Microplates drop into a nest with about 0.7 mm of play, yet the nozzles need them in the same place each time. Design the spring that pushes one corner, so that the plate rests against the two opposite walls.

The spring stands on the flat stage, at an M3 thread. From there the seated corner, of 3.2 mm radius, is 8.9 mm away, in a direction 60° from the plate's short side. The push must act along that line, on the lowest 2.4 mm of the skirt. Plates come straight down by hand and may arrive 1 mm off, so the spring must lead them in. It must stay below the plate's top, 14 mm above the stage.

A full plate weighs 3 N, and friction is about 0.3. Reagents and ethanol may splash it. 300 a year.

Friction can hold the plate with 0.3 x 3 = 0.9 N, and the push has to beat that towards both walls. At 60° the weaker share is half the force. Friction along the wall that the plate meets first can take back 0.3 x 0.87 = 0.26 of the force, and the spring's tip, which drags on the corner, as much again. Together they outweigh the half, so no force is sure to slide a landed plate along to the second wall. A plate still on its way down slides sideways more easily, so full seating is to be tested.

Hard 301 strip, 0.3 x 6 mm, is laser-cut and formed on a multi-slide. It rises from its foot, turns over 10 mm above the stage and comes down again. This doubled length makes it soft, roughly 5 N/mm. Free, it reaches 9.5 mm from the screw, so a seated plate bends it by 0.6 mm and gets about 3 N. Alone, that misses the need: the weaker share is 1.5 N, against 0.9 + 0.8 + 0.8 = 2.5 N of friction, and a full plate can stop short of the second wall. A stronger spring would only drag more: 5 N would bring 2.5 N against 0.9 + 1.3 + 1.3 = 3.5 N. So the user presses each landed plate against both walls by hand, which takes little more than the missing 1 N, and the spring then keeps it there. The operating instructions have to say so, for a plate that is merely set down can stay up to 0.7 mm off. The bending stress is near 300 MPa, low for hard strip.

The descending leg slopes 15° from upright and leads the corner in. Its lower end curls back, so a smooth bend touches the skirt 1.7 mm above the stage. All bends have a 1.2 mm inside radius, four thicknesses. The round foot has a 3.4 mm hole.

The part in build123d (millimetres):

```python
"""Plate spring: keeps a plate against two walls, once a hand has pressed it there."""

from build123d import *

LEAF_T = 0.3
LEAF_W = 6
LEAF_R = 1.2
LEAF_TAIL = 0.6
LEAF_LEGS = [(3, 90), (7, -90), (0.5, -75), (7, -50)]  # from its screw on: a straight, and the bend after it
CLEAR = {2.5: 2.9, 3: 3.4, 4: 4.5}
CUT = Mode.SUBTRACT
UP, DOWN = (Align.CENTER, Align.CENTER, Align.MIN), (Align.CENTER, Align.CENTER, Align.MAX)
WAY = {"+X": (1, 0, 0), "-X": (-1, 0, 0), "+Y": (0, 1, 0), "-Y": (0, -1, 0), "+Z": (0, 0, 1), "-Z": (0, 0, -1)}


def on(face, level, points=((0, 0),)):
    """Places on a face that looks that way; points give the other two coordinates in x, y, z order."""
    k = "XYZ".index(face[1])
    return [Plane((*p[:k], level, *p[k:]), (0, 1, 0) if k == 0 else (1, 0, 0), WAY[face]).location for p in points]


def holes(places, d, depth):
    with Locations(*places):
        Cylinder(d / 2, depth, align=DOWN, mode=CUT)


with BuildPart() as p:
    with BuildSketch(Plane.XZ):
        with BuildLine():
            place, way = Vector(0, LEAF_T / 2), Vector(-1, 0)
            for length, angle in LEAF_LEGS:
                bend = JernArc(Line(place, place + way * length) @ 1, way, LEAF_R + LEAF_T / 2, -angle)
                place, way = bend @ 1, bend % 1
            Line(place, place + way * LEAF_TAIL)
        trace(line_width=LEAF_T)
    extrude(amount=LEAF_W / 2, both=True)
    Cylinder(LEAF_W / 2, LEAF_T, align=UP)
    holes(on("+Z", LEAF_T), CLEAR[3], LEAF_T)

result = p.part
```
